- Holds the ends of two cable chains on the travelling slide of a gantry. One chain comes along the cross arm, the other goes on to an upright ram.
- Datum: the slide's outer face is x = 0, x pointing away from the cross arm; y toward the columns from the ram's axis; z up from the cross arm's underside.
- The slide offers M8 threads at y = 145 and 195, z = 540 and 640. Its rear edge is at y = 220 and its top at z = 665.
- First chain: its end's upper face is at z = 1012.7, with M6 screws from below at x = -290 and -150, y = 175.
- Second chain: its end's rear face is at y = 910, with M6 screws from the front at x = 110 and 230, z = 810.
- Allow about 200 N on each chain's end, plus starts and stops at 400 mm/s along y and, as the carriage takes cross arm and slide along, at 450 mm/s along x.
- 20 gantries a year, one each.

The two chain ends lie on opposite sides of the slide's face, one above it and one far behind. A single plate standing on that face can reach both if it is folded once each way. I cut it from 9.53 mm mild steel and fold it with 15 mm inner radii.

The web rises from the four M8 screws to the first flange, 100 wide, which turns inward over the first chain. A rear arm 100 deep runs back to the second flange, which turns outward behind the other. At y = 400, where the arm has narrowed, 200 N gives about 100 N m and only 6 MPa. The load also hangs 165 mm beside the web and twists it, at some 11 MPa. Sideways the plate is at its softest: 200 N along x, from a hard start or stop of the carriage, would give 67 MPa at y = 400 and bend the arm by some 12 mm at its end. It also twists the web where this stands free, from the slide's top up to the arm: 148 N m over 95 mm give some 50 MPa of shear and up to 0.4 degrees, which moves the arm's end by up to 5 mm more. Mild steel bears that easily, but the arm does sway. The thickness is there to limit this, and for the M6 threads, which get 9.5 mm of depth without nuts. A sloped edge widens the arm toward its root.

The model, in build123d:

```python
"""Chain bracket. On the slide: one flange takes the end of the Y chain, the other that of the Z chain."""

import math
from build123d import *

T3 = 2.66
T10 = 9.53
FACED = 25
CLEAR = {3: 3.4, 4: 4.5, 5: 5.5, 6: 6.6, 8: 9, 10: 11, 12: 13.5, 16: 17.5, 20: 22}  # clearance holes, ISO 273
BEAM_Z = 3660
RAIL = {  # width, height, hole pitch, screw, counterbore and its depth, block height, width and length, its hole pitches, thread and depth
    45: dict(w=45, h=38, pitch=105, screw=12, cb=20, sink=17, top=70, bw=86, bl=140, bx=60, by=60, thread=10, deep=17),
    35: dict(w=34, h=29, pitch=80, screw=8, cb=14, sink=12, top=55, bw=70, bl=112, bx=50, by=50, thread=8, deep=13)}
STRIP_T = 15
CROSS_X = 2525
CROSS_W = 250
CROSS_H = 450
RAM_Y = -1530
RAM_W = 200
SLIDE_X = CROSS_X + CROSS_W / 2 + STRIP_T + RAIL[35]["top"]
RAM_X = SLIDE_X + FACED + RAIL[35]["top"] + STRIP_T + RAM_W / 2
SLIDE_BACK = 220
SLIDE_TOP = 665
BRACKET_SCREWS = [(y, z) for y in (145, 195) for z in (540, 640)]
LINK = 100
LINK_H = 60
CHAIN_END = 25
Y_CHAIN = dict(w=180, r=250, fixed=8, moving=19)
Z_CHAIN = dict(w=160, r=310, fixed=6, moving=16)
Y_BEND = -3230
Z_BEND = 5045
Z_CHAIN_OFF = 130
UP = (Align.CENTER, Align.CENTER, Align.MIN)


def frame(origin, z, x):
    return Location(Plane(origin, x_dir=x, z_dir=z))


FRONT = frame((0, 0, 0), (0, -1, 0), (1, 0, 0))
SIDE = frame((0, 0, 0), (1, 0, 0), (0, 1, 0))


def holes(points, d, z0, z1, on=Location()):
    """Takes holes of diameter d out of the part being built, from z0 to z1 of that frame."""
    with Locations(*[on * Pos(x, y, min(z0, z1)) for x, y in points]):
        Cylinder(d / 2, abs(z1 - z0), align=UP, mode=Mode.SUBTRACT)


def folded(points, t, r):
    """The section of a sheet of thickness t whose middle runs through the points, with bends of inner radius r."""
    points, sides = [Vector(p) for p in points], []
    ways = [(b - a).normalized() for a, b in zip(points, points[1:])]
    left = lambda v: Vector(-v.Y, v.X)
    for side in (t / 2, -t / 2):
        edges, last = [], points[0] + left(ways[0]) * side
        for p, u, v in zip(points[1:], ways, ways[1:]):
            turn, back = math.copysign(1, u.cross(v).Z), (r + t / 2) * math.tan(math.radians(u.get_angle(v)) / 2)
            centre = p - u * back + left(u) * turn * (r + t / 2)
            a, b = p - u * back + left(u) * side, p + v * back + left(v) * side
            edges += [Edge.make_line(last, a), Edge.make_three_point_arc(a, centre + (p - centre).normalized() * (a - centre).length, b)]
            last = b
        sides += [*edges, Edge.make_line(last, points[-1] + left(ways[-1]) * side)]
    return Face(Wire(sides + [Edge.make_line(p + left(w) * t / 2, p - left(w) * t / 2) for p, w in ((points[0], ways[0]), (points[-1], ways[-1]))]))


def chain_screws(chain, run):
    """The two screws of an end link, along and across the chain."""
    return [(CHAIN_END - LINK * chain[run], side * (chain["w"] / 2 - 20)) for side in (-1, 1)]


Y_CHAIN_TOP = CROSS_H + T3 + LINK_H + 2 * Y_CHAIN["r"]
Z_CHAIN_BACK = RAM_W / 2 + Z_CHAIN_OFF + LINK_H + 2 * Z_CHAIN["r"]
Y_CHAIN_GRIP = [(CROSS_X + v - SLIDE_X - FACED, Y_BEND - u - RAM_Y) for u, v in chain_screws(Y_CHAIN, "moving")]
Z_CHAIN_GRIP = [(RAM_X + v - SLIDE_X - FACED, Z_BEND + u - BEAM_Z) for u, v in chain_screws(Z_CHAIN, "fixed")]

z, front = Z_CHAIN_GRIP[0][1], SLIDE_BACK - 100
with BuildPart() as bracket:
    with BuildSketch(Plane.YZ):
        Polygon((front, 515), (SLIDE_BACK, 515), (SLIDE_BACK, SLIDE_TOP), (SLIDE_BACK + 180, z - 50), (Z_CHAIN_BACK - 30, z - 50), (Z_CHAIN_BACK - 30, z + 50), (SLIDE_BACK, z + 50),
                (SLIDE_BACK, Y_CHAIN_TOP - 30), (front, Y_CHAIN_TOP - 30), align=None)
    extrude(amount=T10)
    with BuildSketch(Plane.XZ.offset(-front)):
        add(folded([(T10 / 2, Y_CHAIN_TOP - 30), (T10 / 2, Y_CHAIN_TOP + T10 / 2), (Y_CHAIN_GRIP[0][0] - 25, Y_CHAIN_TOP + T10 / 2)], T10, 15))
    extrude(amount=SLIDE_BACK - front, dir=(0, 1, 0))
    with BuildSketch(Plane.XY.offset(z - 50)):
        add(folded([(T10 / 2, Z_CHAIN_BACK - 30), (T10 / 2, Z_CHAIN_BACK + T10 / 2), (Z_CHAIN_GRIP[1][0] + 25, Z_CHAIN_BACK + T10 / 2)], T10, 15))
    extrude(amount=100, dir=(0, 0, 1))
    holes(BRACKET_SCREWS, CLEAR[8], 0, T10, SIDE)
    holes(Y_CHAIN_GRIP, 6, Y_CHAIN_TOP, Y_CHAIN_TOP + T10)
    holes(Z_CHAIN_GRIP, 6, -Z_CHAIN_BACK, -Z_CHAIN_BACK - T10, FRONT)

result = bracket.part
```
